- Body of a light geared rotary table. Datum: table axis, mounting face z = 0; input axis at y = 45.5 mm.
- Machine: 85 mm square frame, M6 screws at (±35, ±35), 4 mm pins at (-39, 28.5) and (39, -28.5).
- Fixed inner race: 48.98 mm foot at z 7.5, with an O-ring round it at z 8.8 to 10.8, 33 mm bore; 17 M3 screws and one 3 mm dowel (at 90°) on a 41 mm circle, every 20° from 10°.
- Turning gear: 77.4 mm over tips, 55 mm bore, z 6 to 14.5; its underside is recessed to z 8 within 69.5 mm. A race ring above it, 73 mm outside, reaches down to z 13 inside the gear's bore.
- Seal 70 x 82 x 7 at z 23 to 30.
- Pinion: 16.8 mm over tips, top at z 14.2. Its carrier below, a plate 58 x 54, has a tongue 30 x 30 x 5.5, corners R11, round it an O-ring 40 x 1.5 against the mounting face, and M4 screws at (±23, 66.5) and (±24.4, 35.1). It enters 2.2 mm outward, then is pushed inward to set backlash.
- User's sensor, on top of the extension at z 16: M4 screws at (±22, 57.5) and (±11, 59.5).
- Load through the race: 369 N m tilt or 3,800 N.
- 1,200 a year, in lots of 100.

The body must be light, yet hold a bearing seat, a seal seat and a sliding guide true to each other. I mill it from 6061-T6 in two set-ups; lots of 100 do not repay a casting tool.

The gear pocket is 79 mm, which leaves 0.8 mm round the teeth and 3 mm of wall at the flat sides. The seal seat above it leaves 1.5 mm there. The floor is 5.5 mm thick and rises to 7.5 within 64 mm, where tilt bends it most; both levels clear the gear by 0.5 mm. A raised hub, 53 mm outside and 49 inside, centres the race.

The tongue's pocket is 32.5 mm long: 2.2 mm for entry and 0.3 for adjustment. An M3 hole in the end face, at z 3, takes the screw that pushes the tongue. Scallops of 11 mm make room for the M6 heads.

CAD program (CadQuery, mm):

```python
"""Housing. Origin on the output axis, in the mounting face."""

from math import cos, hypot, radians, sin, tan
import cadquery as cq

EDGE = 0.4  # chamfer on outside edges
LEAD = 0.5  # lead-in of bores, spigots and seats
SINK = 0.3  # chamfer at the mouth of a tapped or reamed hole
POINT = 118  # drill point
TAP_DRILL = {3: 2.5, 4: 3.3}
TAP_ROOM = 2  # drilled beyond a blind thread
CLEAR = {3: 3.4, 4: 4.5}  # ISO 273
HEAD_BORE = {3: 6, 4: 7.5}
HEAD_DEPTH = 3.3  # counterbore of an M3 cap screw
DOWEL = 3
TIGHT = 0.02  # a dowel is pressed into one of its holes
DOWEL_TIGHT = DOWEL - TIGHT
OFFSET = 45.5  # output axis to input axis
FRAME, FRAME_R, LAND_H = 85, 4, 16
BOSS_D, BOSS_H, BOSS_FILLET = 92.5, 30, 1
STACK_W, STACK_R = 58, 3  # extension, and the plate under it that carries the pinion
PLATE_L = 54
TAIL_END = OFFSET + PLATE_L / 2
TAIL_FILLET = 4.5
MOUNT_PITCH, MOUNT_D, SCALLOP_D = 70, 6.6, 11  # ISO 273 holes for M6
FRAME_PIN_D, FRAME_PINS = 4, [(-39, 28.5), (39, -28.5)]  # H7 for ISO 8734 pins
SENSOR_HOLES = [(side * x, y) for side in (-1, 1) for x, y in ((22, 57.5), (11, 59.5))]  # M4
SENSOR_TAP = 6
THROUGH_D = 33
POCKET_D, FLOOR_H, FLOOR_FILLET = 79, 5.5, 1
STEP_D, STEP_H = 64, 7.5  # the floor is thicker round the hub, where the table's tilt bends it most
HUB_D, HUB_H, SLEEVE_Z = 53, 12, 7.5
PINION_POCKET_D, PINION_POCKET_H = 18.5, 15
SLIDE = 2.2  # the plate comes in this far out of mesh
SLIDE_PAST = 0.3  # room for setting the backlash
TONGUE_POCKET_H = 6
SET_SCREW_Z = 3
PLATE_TAP = 9.5
REAR_SCREWS = [(side * 23, 21) for side in (-1, 1)]  # from the input axis
STACK_PCD, FRONT_SCREW_ANGLES = 53, (203, 337)  # round the input axis
OUTER_SEAL_D = 82
SEAL_H = 7
ROW_D = 49.6
RACE_GAP = 0.6  # the fixed race is this much smaller than ROW_D, the circle of its rollers
RACE_IN_D = ROW_D - RACE_GAP
BOLT_ANGLES = range(10, 360, 20)  # the places for the screws and the dowel under the sleeve, which is the fixed inner race
SLEEVE_PCD = 41
SLEEVE_PIN_ANGLE = 90
SLEEVE_SCREW_ANGLES = [a for a in BOLT_ANGLES if a != SLEEVE_PIN_ANGLE]
TONGUE = 30
TONGUE_R = 11


def circle_points(d, angles):
    return [(d / 2 * cos(radians(a)), d / 2 * sin(radians(a))) for a in angles]


def about_input(points):
    return [(x, OFFSET + y) for x, y in points]


MOUNT_HOLES = [(i * MOUNT_PITCH / 2, j * MOUNT_PITCH / 2) for i, j in ((1, 1), (-1, 1), (-1, -1), (1, -1))]
SLEEVE_SCREWS = circle_points(SLEEVE_PCD, SLEEVE_SCREW_ANGLES)
SLEEVE_PIN = circle_points(SLEEVE_PCD, [SLEEVE_PIN_ANGLE])
FRONT_SCREWS = circle_points(STACK_PCD, FRONT_SCREW_ANGLES)


def from_above(points, z):
    """Places of holes that go down from height z."""
    return cq.Workplane("XY").pushPoints([cq.Location((x, y, z)) for x, y in points])


def from_below(points, z):
    """Places of holes that go up from height z."""
    return cq.Workplane("XY").pushPoints([cq.Location((x, y, z), (180, 0, 0)) for x, y in points])


def hole_form(d, depth, mouth=0.0, drill=None, beyond=0.0):
    """What a hole takes away, down from z = 0: chamfered mouth, full size to depth, then the drill's own size and point."""
    outline = [(0, 0), (d / 2 + mouth, 0), *([(d / 2, -mouth)] if mouth else []), (d / 2, -depth)]
    if drill:
        end = depth + beyond
        outline += [*([(drill / 2, -depth), (drill / 2, -end)] if beyond else []), (0, -end - drill / 2 / tan(radians(POINT / 2)))]
    else:
        outline.append((0, -depth))
    return cq.Workplane("XZ").polyline(outline).close().revolve(360, (0, 0), (0, 1)).val()


def tapped(size, depth):
    return hole_form(size, depth, SINK, TAP_DRILL[size], TAP_ROOM)


def rounded_block(width, length, height, radius, y=0.0):
    """Block on z = 0 with rounded upright edges, centred on (0, y)."""
    block = cq.Workplane("XY").box(width, length, height, centered=(True, True, False))
    return block.edges("|Z").fillet(radius).translate((0, y, 0))


housing = (
    rounded_block(FRAME, FRAME, LAND_H, FRAME_R)
    .union(rounded_block(STACK_W, PLATE_L, LAND_H, STACK_R, OFFSET))
    .edges("|Z")
    .filter(lambda e: hypot(abs(e.Center().x) - STACK_W / 2, e.Center().y - FRAME / 2) < 0.01)
    .fillet(TAIL_FILLET)
    .faces("|Z")
    .edges()
    .chamfer(EDGE)
)

toe, foot = BOSS_D / 2 + BOSS_FILLET, LAND_H - 2 * EDGE
boss = (
    cq.Workplane("XZ")
    .polyline([(0, foot), (0, BOSS_H), (BOSS_D / 2, BOSS_H), (BOSS_D / 2, LAND_H + BOSS_FILLET)])
    .tangentArcPoint((toe, LAND_H), relative=False)
    .lineTo(toe, foot)
    .close()
    .revolve(360, (0, 0), (0, 1))
    .intersect(cq.Workplane("XY").box(FRAME, FRAME, BOSS_H, centered=(True, True, False)))
    .cut(cq.Workplane("XY", origin=(0, 0, LAND_H)).pushPoints(MOUNT_HOLES).circle(SCALLOP_D / 2).extrude(BOSS_H))
    .faces(">Z")
    .edges()
    .chamfer(EDGE)
)
housing = housing.union(boss)

# Seal seat, gear pocket with its stepped floor, the sleeve's hub and the through bore
bore = (
    cq.Workplane("XZ")
    .polyline([
        (0, 0), (THROUGH_D / 2 + EDGE, 0), (THROUGH_D / 2, EDGE), (THROUGH_D / 2, SLEEVE_Z), (RACE_IN_D / 2, SLEEVE_Z),
        (RACE_IN_D / 2, HUB_H - LEAD), (RACE_IN_D / 2 + LEAD, HUB_H), (HUB_D / 2, HUB_H), (HUB_D / 2, STEP_H), (STEP_D / 2, STEP_H),
        (STEP_D / 2, FLOOR_H + FLOOR_FILLET),
    ])
    .tangentArcPoint((STEP_D / 2 + FLOOR_FILLET, FLOOR_H), relative=False)
    .lineTo(POCKET_D / 2 - FLOOR_FILLET, FLOOR_H)
    .tangentArcPoint((POCKET_D / 2, FLOOR_H + FLOOR_FILLET), relative=False)
    .lineTo(POCKET_D / 2, BOSS_H - SEAL_H)
    .lineTo(OUTER_SEAL_D / 2, BOSS_H - SEAL_H)
    .lineTo(OUTER_SEAL_D / 2, BOSS_H - EDGE)
    .lineTo(OUTER_SEAL_D / 2 + EDGE, BOSS_H)
    .lineTo(0, BOSS_H)
    .close()
    .revolve(360, (0, 0), (0, 1))
)
housing = housing.cut(bore)

# Guide for the plate's tongue, and the pinion's pocket
tongue_pocket = rounded_block(
    TONGUE, TONGUE + SLIDE + SLIDE_PAST, TONGUE_POCKET_H, TONGUE_R, OFFSET + (SLIDE - SLIDE_PAST) / 2
)
pinion_pocket = (
    cq.Workplane("XY")
    .center(0, OFFSET + SLIDE / 2)
    .slot2D(SLIDE + PINION_POCKET_D, PINION_POCKET_D, 90)
    .extrude(PINION_POCKET_H)
)
housing = (
    housing.cut(tongue_pocket)
    .faces("<Z")
    .edges(cq.selectors.BoxSelector(
        (-TONGUE / 2 - 1, OFFSET - TONGUE / 2 - 1, -1),
        (TONGUE / 2 + 1, OFFSET + TONGUE / 2 + SLIDE + 1, 1),
    ))
    .chamfer(EDGE)
    .cut(pinion_pocket)
)

housing = (
    housing
    .cut(from_above(MOUNT_HOLES, LAND_H).eachpoint(hole_form(MOUNT_D, LAND_H, EDGE).moved))
    .cut(from_below(FRAME_PINS, 0).eachpoint(hole_form(FRAME_PIN_D, LAND_H + 2 * BOSS_FILLET, SINK).moved))
    .cut(from_above(SENSOR_HOLES, LAND_H).eachpoint(tapped(4, SENSOR_TAP).moved))
    .cut(from_above(about_input(REAR_SCREWS), LAND_H).eachpoint(hole_form(4, LAND_H / 2, SINK).moved))
    .cut(from_below(about_input(REAR_SCREWS), 0).eachpoint(hole_form(4, LAND_H, SINK).moved))
    .cut(from_below(about_input(FRONT_SCREWS), 0).eachpoint(tapped(4, PLATE_TAP).moved))
    .cut(cq.Workplane("XY").pushPoints(SLEEVE_SCREWS).circle(CLEAR[3] / 2).extrude(SLEEVE_Z))
    .cut(cq.Workplane("XY").pushPoints(SLEEVE_SCREWS).circle(HEAD_BORE[3] / 2).extrude(HEAD_DEPTH))
    .cut(from_above(SLEEVE_PIN, SLEEVE_Z).eachpoint(hole_form(DOWEL_TIGHT, SLEEVE_Z, SINK).moved))
)

set_screw = hole_form(3, TAIL_END - OFFSET - TONGUE / 2, SINK)
housing = housing.cut(cq.Workplane(obj=set_screw.moved(cq.Location((0, TAIL_END, SET_SCREW_Z), (-90, 0, 0)))))

result = housing
```
